- Moving part of the overload valve in a press's hand pump. It stays shut up to 669 bar, then lifts up to 0.5 mm and spills oil to the tank.
- Distances run back from the seat, along the valve's axis.
- Seat: the edge of a 1.6 mm hole in a steel block. It is coined at assembly with the part itself.
- Behind it is a 9 mm bore. A 4 mm return hole enters this bore from the side, centred 2.3 mm back.
- Spring: 1.6 mm wire, 8.4 mm outside, 19.8 mm free, 35 N/mm. Its far end rests on an adjusting screw 24 mm back, and it should be 16 mm long when set.
- Clean mineral oil all round.
- The pump needs one, so 1,500 a year.

At 669 bar the oil pushes on the 1.6 mm seat with 66.9 × 2.01 = 134 N. The spring gives that when it is squeezed 3.8 mm, to 16 mm, so it must bear on the poppet 8 mm behind the seat.

Those 8 mm are shared between a 60 degree cone and a flange. The cone finds the middle of the hole by itself. It is 4.5 mm long behind the seat, so the flange starts just past the return hole and the spilled oil gets away in front of it.

The flange is 3.5 mm thick and 8.85 mm across. With 0.15 mm of play in the bore it keeps the poppet straight, and it carries the spring. A 4.8 mm stem behind it centres the coils and ends 10 mm short of the adjusting screw.

The poppet is turned from 42CrMo4 bar and hardened to 50 HRC, because its cone has to form the seat in the block and then keep its own shape. The cone is ground last.

CAD program (CadQuery, mm):

```python
"""Poppet."""

import cadquery as cq
from math import radians, tan

OVERLOAD_D = 1.6
POPPET_D = 8.85
POPPET_L = 14
POPPET_NOSE = 4.5
POPPET_FLANGE = 3.5
TAPER = 2 * tan(radians(30))  # what a 60 degree cone gains in diameter per mm of height
POPPET_CONE = OVERLOAD_D - 0.8 * TAPER, OVERLOAD_D + POPPET_NOSE * TAPER, -0.8, POPPET_NOSE  # diameters and heights of its ends; it meets the seat at z = 0

d0, d1, z0, z1 = POPPET_CONE

result = (
    cq.Workplane("XZ")
    .polyline([
        (0, z0),
        (d0 / 2, z0),
        (d1 / 2, z1),
        (POPPET_D / 2, POPPET_NOSE),
        (POPPET_D / 2, POPPET_NOSE + POPPET_FLANGE),
        (4.8 / 2, POPPET_NOSE + POPPET_FLANGE),
        (4.8 / 2, POPPET_L),
        (0, POPPET_L),
    ])
    .close()
    .revolve(360, (0, 0, 0), (0, 1, 0))
)
```
